A knob sets the gap of a dough roller in six positions. This part locks the knob and carries the outer end of the roller's adjusting shaft.

Datum: the knob's axis and the side plate's outer face; heights are outward.
- A bronze journal of 16.9 mm turns in the part and carries up to 370 N sideways, from dough and gear teeth together.
- A gear of 30 mm diameter turns about the same axis, below a collar that ends at 9.8 mm. A disc below the gear sweeps 18 mm radius.
- A cover's inside lies at 11.8 mm.
- A second gear, 18 mm in diameter, turns about an axis at 31.4 mm radius and 173.4°, between 2.3 and 8.3 mm.
- Two rods stand at 29 mm radius, at 145° and 250°. Each has a 5.98 mm spigot 1.3 mm high, then an M5 thread for a nut.
- The knob's 2 mm pin, at 13 mm radius, must lock at 50°, 22.5°, 6.2°, -9.8°, -37.1° and -86.7°, and carries 65 N.
- Dry, under a cover, with some grease. One per machine, 50,000 a year.

The gear sits between the side plate and the locking level, so the part has to be a bridge. I stamp it from 1.5 mm S355 steel in a progressive die and zinc it. A machined block would do the same work with far more metal and time.

A 35 mm disc stands 9.9 mm above the side plate, just over the collar and 0.4 mm under the cover. Two arms, 14 mm wide, bend down at 20.3 mm radius, which clears the sweeping disc by 2.3 mm, and end in feet on the rods. The arm at 145° passes the second gear by 0.7 mm, and its foot lies 0.8 mm below that gear, so the arm can't be much wider.

The 17 mm bearing and the 6.02 mm foot holes are reamed in one jig after bending, because bending would shift them. The spigots end below the feet's top, so the nuts clamp the feet.

Six 2.1 mm holes take the pin. The closest two leave 1.5 mm between them, one thickness. The pin's 65 N on 2 × 1.5 mm is about 21 MPa.

The part in CadQuery (millimetres):

```python
"""Index plate. A bridge over the front gear; its feet sit on the spigots of the index rods."""

import math
import cadquery as cq


def polar(radius, angle, origin=(0, 0)):
    return origin[0] + radius * math.cos(math.radians(angle)), origin[1] + radius * math.sin(math.radians(angle))


WIDTH = 144
INNER = WIDTH / 2 + 1  # inner faces of the plates
PLATE_T = 1.21
OUTER = INNER + PLATE_T
ROLLER_D = 25
SHEET_TILT = -20
GAPS, THROW = (0.2, 0.55, 1.05, 1.7, 3, 5.1), 2.8  # dough opens the bearings by 0.2 more
SPAN = ROLLER_D + GAPS[0] + THROW  # from the drive roller's axis to the knob's
SETTINGS = [math.degrees(math.acos(round((SPAN ** 2 + THROW ** 2 - (ROLLER_D + gap) ** 2) / (2 * SPAN * THROW), 6))) for gap in GAPS]
INDEX_X, INDEX_T, INDEX_D, INDEX_R = 84.1, 1.52, 35, 13
ECC_HOLE = 17
ARM_ANGLES, ARM_W, ARM_REACH, ARM_BEND, ARM_HOLE_AT, ARM_END, ARM_R = (145, 250), 14, 20.3, 1.5, 29, 35, 4
PIN_ANGLE = 70
PIN_HOLE = 2.1
INDEX_RISE = INDEX_X - OUTER
INDEX_ANGLES = [SHEET_TILT + PIN_ANGLE - angle for angle in SETTINGS]
INDEX_HOLES = [polar(INDEX_R, angle) for angle in INDEX_ANGLES]
FOOT_HOLE = 6.02

leg = ARM_REACH + INDEX_T  # outer face of the upright
bend = ARM_BEND + INDEX_T  # outer radius of the bends
arm = (
    cq.Workplane("XZ")
    .moveTo(0, INDEX_RISE + INDEX_T)
    .lineTo(leg - bend, INDEX_RISE + INDEX_T)
    .tangentArcPoint((bend, -bend))
    .lineTo(leg, INDEX_T + ARM_BEND)
    .tangentArcPoint((ARM_BEND, -ARM_BEND))
    .lineTo(ARM_END, INDEX_T)
    .lineTo(ARM_END, 0)
    .lineTo(ARM_REACH + bend, 0)
    .tangentArcPoint((-bend, bend))
    .lineTo(ARM_REACH, INDEX_RISE - ARM_BEND)
    .tangentArcPoint((-ARM_BEND, ARM_BEND))
    .lineTo(0, INDEX_RISE)
    .close()
    .extrude(ARM_W / 2, both=True)
    .edges("|Z").edges(">X").fillet(ARM_R)
)
arm = arm.cut(cq.Workplane("XY").center(ARM_HOLE_AT, 0).circle(FOOT_HOLE / 2).extrude(INDEX_T))

part = cq.Workplane("XY", origin=(0, 0, INDEX_RISE)).circle(INDEX_D / 2).extrude(INDEX_T)
for angle in ARM_ANGLES:
    part = part.union(arm.rotate((0, 0, 0), (0, 0, 1), angle))

result = (
    part.faces(">Z").workplane(origin=(0, 0, 0))
    .hole(ECC_HOLE)
    .pushPoints(INDEX_HOLES)
    .hole(PIN_HOLE)
)
```
